Between a robot's roof plate and its sloping rear panel, a strip of the hull's folded lip lies bare. This part caps it.

- Datum: centre line x = 0; y = 0 at the edge where lip and slope would meet; z = 0 on the lip.
- The lip is level and 666 mm wide at that edge. The slope falls away at 30°, over an outside bend radius of 8 mm.
- Four M4 nuts in the lip at x = ±100 and ±298, y = 20.5.
- The roof plate's edge is at y = 29.5, its underside at z = 4; nothing may lift it.
- The control panel's top edge, 18 mm down the slope, has a notch 19 mm deep, from 250 mm wide at its mouth to 156 mm.
- No load but hands; rain and sun.
- 20 a year.

Nothing may lift the roof plate, so the cap ends in line with the plate's edge and doesn't slide beneath it. It is 2 mm sheet, which also stays lower than the plate's underside.

The strip is 650 mm wide and 25 mm deep, which covers the lip to within 4.5 mm of its edge and stays 8 mm inside its corners. In the middle a tongue folds down the slope. It tapers from 250 to 156 mm like the panel's notch, and keeps some 11 mm away from it, so the panel comes off without touching the trim.

The fold has an inside radius of 8 mm, equal to the bend beneath, and so lies flat on it. A rounder fold would ride up on the bend; a sharper one would only leave a gap of up to 0.3 mm over it.

5052 folds cleanly. One laser-cut blank with a single bend needs no tool of its own. Four 4.5 mm holes take the screws, and powder coat protects it outdoors.

The model, in CadQuery:

```python
"""Roof trim. Caps the hull's lip; its tongue follows the notch of the panel.
Drawn where it sits on the robot: the brief's datum is at y = -445.54, z = 714."""

import math
import cadquery as cq

SKIN, SKIN_BEND = 2, 6
ROOF_Z = 712
BELT_Z = 570
ROOF_X, ROOF_Y, ROOF_LIP = 333, 445, 44
NOSE_Y = 688
ROOF_LAP = 15
TOP_Y = ROOF_Y - ROOF_LIP + ROOF_LAP
CLEAR = {2.5: 2.9, 3: 3.4, 4: 4.5, 5: 5.5, 6: 6.6, 8: 9}


def mirrored(half):
    """A whole outline from its right half."""
    return [*half, *((-x, y) for x, y in reversed(half))]


TRIM_SCREWS = [(x, 20 - ROOF_Y) for x in (-298, -100, 100, 298)]

slope, z = math.atan2(ROOF_Z - BELT_Z, NOSE_Y - ROOF_Y), ROOF_Z + SKIN
fold = -ROOF_Y - SKIN * math.tan(slope / 2)
r = SKIN_BEND + SKIN
back = r * math.tan(slope / 2)  # from the fold to where the bend starts

plate = (
    cq.Workplane("XY", origin=(0, 0, z))
    .polyline(mirrored([(125, fold + back), (125, 4 - ROOF_Y), (ROOF_X - 8, 4 - ROOF_Y), (ROOF_X - 8, -TOP_Y)]))
    .close()
    .extrude(SKIN)
    .faces(">Z")
    .workplane(origin=(0, 0, z + SKIN))
    .pushPoints(TRIM_SCREWS)
    .hole(CLEAR[4])
)

bend = (
    cq.Workplane("XZ", origin=(0, fold + back, z))
    .center(0, 0)
    .moveTo(0, SKIN / 2)
    .rect(250, SKIN)
    .revolve(math.degrees(slope), (0, -r, 0), (1, -r, 0))
)

tongue = (
    cq.Workplane(cq.Plane(origin=(0, fold, z), xDir=(1, 0, 0), normal=(0, -math.sin(slope), math.cos(slope))))
    .polyline(mirrored([(125, -back), (125, -6), (78, -25)]))
    .close()
    .extrude(SKIN)
)

result = plate.union(bend).union(tongue)
```
